Four of the eight contacts in an RJ45 jack are of this kind; they carry signal and power from the plug to a circuit board. Datum: the jack's front face for y (back), its middle for z (up), mm.

- Board: front y 10.7, 1.6 thick, hole 0.65 at z 3.1; soldered.
- Carrier: closed hole 0.43 x 0.33 at z 3.1, from y 7.7 to 9.9, which clamps the contact. The contact is pushed in from the front to a definite depth.
- Comb: slot 0.6 wide, y 7.7 to 8.85, lower end z 0.29, on which the free tip rests.
- IEC 60603-7 plug, entering from the front and stopping at y 7.7; its blade lifts the tip. At least 1 N on the blade.
- Neighbours at 1.02 pitch, up to 0.65 wide.
- Roof at z 6.8.
- 1 A, 57 V; 1,000 V test.
- 2,000,000 a year.

A plug meets this contact from the front, so the beam has to slope down and back from a hairpin near the port's mouth. I form it from phosphor bronze strip, 0.35 thick, in a progressive die, with gold where the blade slides.

The tail enters at z 3.1, but the sloping beam starts at z 2.95. Run straight forward, the two legs would be 0.15 apart, too close for a bend. So the strip is joggled up to z 4.8 between y 6.6 and 4.0. That leaves an upright of 1.85 with bends of radius 0.7, twice the thickness.

The hairpin does most of the bending and is 0.65 wide; the beam's end and the tail are 0.45, to fit comb and carrier. Where the width steps down at y 7.7, shoulders seat on the carrier and set the depth. Hairpins side by side keep 0.37 between them. Contact force is to be tested.

CAD program (FreeCAD, mm):

```python
"""Even contact."""

from math import cos, radians, sin, tan
import FreeCAD as App
import Part
from FreeCAD import Vector

PLUG_STOP = 7.7
BOARD_Y = 10.7
BOARD_T = 1.6
TAIL_OUT = 0.6
BOARD_BACK = BOARD_Y + BOARD_T
CONTACT_W = 0.45
CONTACT_WIDE = 0.65
CONTACT_T = 0.35
CONTACT_R = 0.7
CONTACT_NOSE, CONTACT_KNEE, CONTACT_SLOPE, CONTACT_BEAM, WIDE_BEAM = 2.4, 2.95, 21, 7.5, 1.5
TAIL_Z, JOGGLE_Y, JOGGLE_Z = (5.7, 3.1), (4.0, 6.6), 4.8


def bent_strip(corners, width, thickness, radius):
    """Strip along a middle line of (y, z) corners."""
    points = [Vector(-width / 2, y, z) for y, z in corners]
    bend = radius + thickness / 2
    across = Vector(1, 0, 0)

    # points on the middle line with its direction there: both ends, and start, middle and end of each bend
    stations = [(points[0], (points[1] - points[0]).normalize())]
    for before, corner, after in zip(points, points[1:], points[2:]):
        u = (corner - before).normalize()
        v = (after - corner).normalize()
        half = u.getAngle(v) / 2
        setback = bend * tan(half)
        middle = corner + (v - u).normalize() * (bend / cos(half) - bend)
        stations += [(corner - u * setback, u), (middle, (u + v).normalize()), (corner + v * setback, v)]
    stations.append((points[-1], (points[-1] - points[-2]).normalize()))

    # out along one side of the strip and back along the other
    out = [p - across.cross(d) * (thickness / 2) for p, d in stations]
    back = [p + across.cross(d) * (thickness / 2) for p, d in reversed(stations)]
    edges = []
    for side, other in ((out, back), (back, out)):
        for i in range(0, len(side), 3):
            edges.append(Part.LineSegment(side[i], side[i + 1]).toShape())
            if i + 3 < len(side):
                edges.append(Part.Arc(side[i + 1], side[i + 2], side[i + 3]).toShape())
        edges.append(Part.LineSegment(side[-1], other[0]).toShape())

    return Part.Face(Part.Wire(edges)).extrude(Vector(width, 0, 0))


def contact_line(tail_z, tail=BOARD_BACK + TAIL_OUT, beam=CONTACT_BEAM):
    """From the tail in the board, through the carrier, round a hairpin and down to the tip in the comb."""
    top, slope = max(tail_z, JOGGLE_Z), radians(CONTACT_SLOPE)
    joggle = [(JOGGLE_Y[1], tail_z), (JOGGLE_Y[0], top)] if tail_z < top else []
    return [(tail, tail_z), *joggle, (CONTACT_NOSE, top), (CONTACT_NOSE, CONTACT_KNEE), (CONTACT_NOSE + beam * cos(slope), CONTACT_KNEE - beam * sin(slope))]


tail_z = TAIL_Z[1]

contact = bent_strip(contact_line(tail_z), CONTACT_W, CONTACT_T, CONTACT_R).fuse(
    bent_strip(contact_line(tail_z, PLUG_STOP, WIDE_BEAM), CONTACT_WIDE, CONTACT_T, CONTACT_R)
).removeSplitter()

result = contact
Part.show(result)
```
